On a walking exoskeleton, each hip hangs on a tube that slides sideways to fit the patient. This part guides the tube and passes the hip's torque to a plate on the wearer's side. Distances are from the tube's axis.

- Tube: 38.1 mm outside, hard anodised; it slides by hand and is then clamped.
- Torque about the tube's axis: 137 N m at peak, both ways.
- It arrives through a steel key, 12 mm wide and 28 long with round ends, lying along the tube. The key reaches 25.8 mm from the axis, on the side away from the plate.
- A cam lever sits over the key on a saddle 17 mm across. Its M6 stud passes through the key and pulls the tube outward. The saddle must not touch the key.
- Plate: its face is 24 mm from the axis. Four M6 screws come through it, 21 mm either way along the tube and 21.5 either way across, reaching 8 mm in.
- Indoors; 120 a year.

The torque settles the shape. The key bears on one of the slot's straight sides, 16 mm long and 7.7 high. At a mean radius of 22 mm, 137 N m is 6.2 kN, or about 50 MPa, so 6061-T6 is strong enough. I mill it from bar and hard anodise it, because the tube slides in its bore.

The bore is 38.2 mm, 0.1 over the tube. The top stands 27 mm from the axis, which leaves the saddle 1.2 mm clear of the key, and its flat is about 20 mm wide, enough for the saddle. The top corners are rounded at 14 mm, where nothing bears.

The torque also tries to roll the block off its plate: 137 / 0.043 is 3.2 kN on two screws, 1.6 kN each. The base is therefore 54 mm wide, to keep metal outside the tapped holes, and narrows to 46 at the top. The holes are 12 mm deep for 8 mm of screw. A length of 60 mm guides the tube and covers the screws.

The part in build123d (millimetres):

```python
"""Tube block."""

from build123d import *

CUT = Mode.SUBTRACT
CENTRE = [(0, 0)]


def pairs(x, *ys):
    return [(s * x, y) for y in ys for s in (-1, 1)]


WIDTH_TUBE_D = 38.1
BLOCK_L = 60
BLOCK_H = 27
BLOCK_Z = -24
BLOCK_SCREWS = pairs(21, -21.5, 21.5)
WIDTH_KEY = (28, 12)


def posts(points, d, z0, z1, plane=Plane.XY, mode=Mode.ADD):
    with BuildSketch(plane.offset(z0)) as spots:
        with Locations(*points):
            Circle(d / 2)
    extrude(spots.sketch, z1 - z0, dir=plane.z_dir, mode=mode)


def holes(points, d, z0, z1, plane=Plane.XY):
    posts(points, d, z0, z1, plane, CUT)


def prism(corners, z0, z1, plane=Plane.XY, mode=Mode.ADD):
    """Extrudes an outline of corners (x, y) or (x, y, radius)."""
    with BuildSketch(plane.offset(z0)) as outline:
        Polygon(*[c[:2] for c in corners], align=None)
        for x, y, r in (c for c in corners if len(c) == 3):
            fillet(outline.vertices().sort_by_distance((x, y, 0))[0], r)
    extrude(outline.sketch, z1 - z0, dir=plane.z_dir, mode=mode)


def slot(a, b, width, z0, z1, plane=Plane.XY, mode=CUT):
    with BuildSketch(plane.offset(z0)) as outline:
        SlotCenterPoint(((a[0] + b[0]) / 2, (a[1] + b[1]) / 2), b, width)
    extrude(outline.sketch, z1 - z0, dir=plane.z_dir, mode=mode)


with BuildPart() as body:
    prism([(-BLOCK_H, BLOCK_Z), (BLOCK_H, BLOCK_Z), (23, BLOCK_H, 14), (-23, BLOCK_H, 14)], -BLOCK_L / 2, BLOCK_L / 2, Plane.YZ)
    holes(CENTRE, WIDTH_TUBE_D + 0.1, -BLOCK_L, BLOCK_L, Plane.YZ)
    end = (WIDTH_KEY[0] - WIDTH_KEY[1]) / 2
    slot((-end, 0), (end, 0), WIDTH_KEY[1] + 0.04, 0, BLOCK_H)
    holes(BLOCK_SCREWS, 6, BLOCK_Z, BLOCK_Z + 12)

result = body.part
```
